A hydraulic cylinder helps to carry a robot's arm. Oil fills the rod side and pulls; the other side breathes air. Design the barrel between its foot and its head.

Lengths are from the barrel's foot end.

- Foot: a male M85×2 thread reaches in from 4 to 26 mm. The end bears on a shim ring, Ø86 inside and Ø100 outside.
- Head: a female M98×2 thread from 368 to 396 mm, then a smooth Ø94 bore that must be sealed. The barrel's far end bears on the head at 412 mm.
- Piston: Ø80 and 68 mm long, travelling between 26 and 412 mm. Its seal sits in a groove 24 to 33 mm from the piston's foot-side end. It goes in from the head's end.
- Rod: Ø40.
- Pressure: 220 bar at most, where the safety valve opens.
- Outdoors-like dirt and hosing; 300 a year.

At 220 bar the rod side pulls with 3770 mm² × 22 MPa = 83 kN, and the barrel must also hold the pressure itself. I turn it from S355 with an outside of 100 mm, the same as the shim, and grind the 80 mm bore for the piston seal.

In the plain 10 mm wall the hoop stress at the bore is 100 MPa. The thread's relief is turned down to Ø95, which raises it to 129 MPa. The O-ring groove, Ø90 at its root, is the thinnest place under pressure: 188 MPa at most, about half the yield. Lengthwise, the smallest section is the Ø86 relief behind the foot's thread: 83 kN on 2045 mm² gives only 41 MPa.

The O-ring sits on a 12 mm spigot beyond the M98 thread, so the oil never reaches the thread. A 3 mm lead-in at that end lets the piston seal enter uncut. The foot's M85 thread is in the dry end, where the wall can be thinner.

The part in FreeCAD (millimetres):

```python
"""Cylinder tube. Its foot end, from which the brief counts, lies at z = 78, and its head end at z = 490."""

import FreeCAD as App
import Part
from FreeCAD import Vector

PLAY = 0.04  # the spigot's radius is so much under that of the head's bore
THIN_CORD = 2.5
SQUEEZED = 0.8
CYLINDER_D = 100
CYLINDER_BORE = 80
FOOT_SHOULDER = 78
FOOT_END = 104
FOOT_THREAD = 85
TUBE_END = 490
TUBE_THREAD = 98
TUBE_THREAD_LONG = 34
RELIEF = 5
TUBE_SPIGOT = (94, 12)  # carries the O-ring against the head: diameter and length


def turn(corners):
    """Revolves corners (radius, height) about the Z axis."""
    points = [Vector(radius, 0, height) for radius, height in corners]
    face = Part.Face(Part.makePolygon(points + points[:1]))
    return face.revolve(Vector(0, 0, 0), Vector(0, 0, 1), 360)


def ring_bore(sealed, cord):
    """The bore of an O-ring, and the root of its groove, on a round that seals in this diameter."""
    return round(sealed - 2 * SQUEEZED * cord)


def groove(sealed, cord, middle, outside):
    """Corners of that groove, rising along Z."""
    root, half = ring_bore(sealed, cord) / 2, round(0.68 * cord, 1)
    return [(outside, middle - half), (root, middle - half), (root, middle + half), (outside, middle + half)]


THREAD_TO, HEAD_SEAL = TUBE_END - TUBE_SPIGOT[1], TUBE_END - TUBE_SPIGOT[1] / 2
TUBE_SHOULDER = THREAD_TO - TUBE_THREAD_LONG


def male_end(thread, shoulder, end):
    """Corners of a threaded end, from its shoulder past the relief to the chamfer."""
    way, root = (1 if end > shoulder else -1), thread / 2 - 1.5
    return [(root, shoulder), (root, shoulder + way * RELIEF), (thread / 2, shoulder + way * RELIEF), (thread / 2, end - way * 1.5), (root, end)]


outside, bore, relief, spigot = CYLINDER_D / 2, CYLINDER_BORE / 2, FOOT_END + 2, TUBE_SPIGOT[0] / 2 - PLAY
tube = turn([(FOOT_THREAD / 2 + 0.5, FOOT_SHOULDER), (outside, FOOT_SHOULDER), (outside, TUBE_SHOULDER), *male_end(TUBE_THREAD, TUBE_SHOULDER, THREAD_TO), (spigot, THREAD_TO),
             *groove(TUBE_SPIGOT[0], THIN_CORD, HEAD_SEAL, spigot), (spigot, TUBE_END - 0.5), (spigot - 0.5, TUBE_END),
             (bore + 1, TUBE_END), (bore, TUBE_END - 3), (bore, relief + RELIEF), (FOOT_THREAD / 2 + 0.5, relief + RELIEF), (FOOT_THREAD / 2 + 0.5, relief), (FOOT_THREAD / 2, relief),
             (FOOT_THREAD / 2, FOOT_SHOULDER + 0.5)])

result = tube
Part.show(result)
```
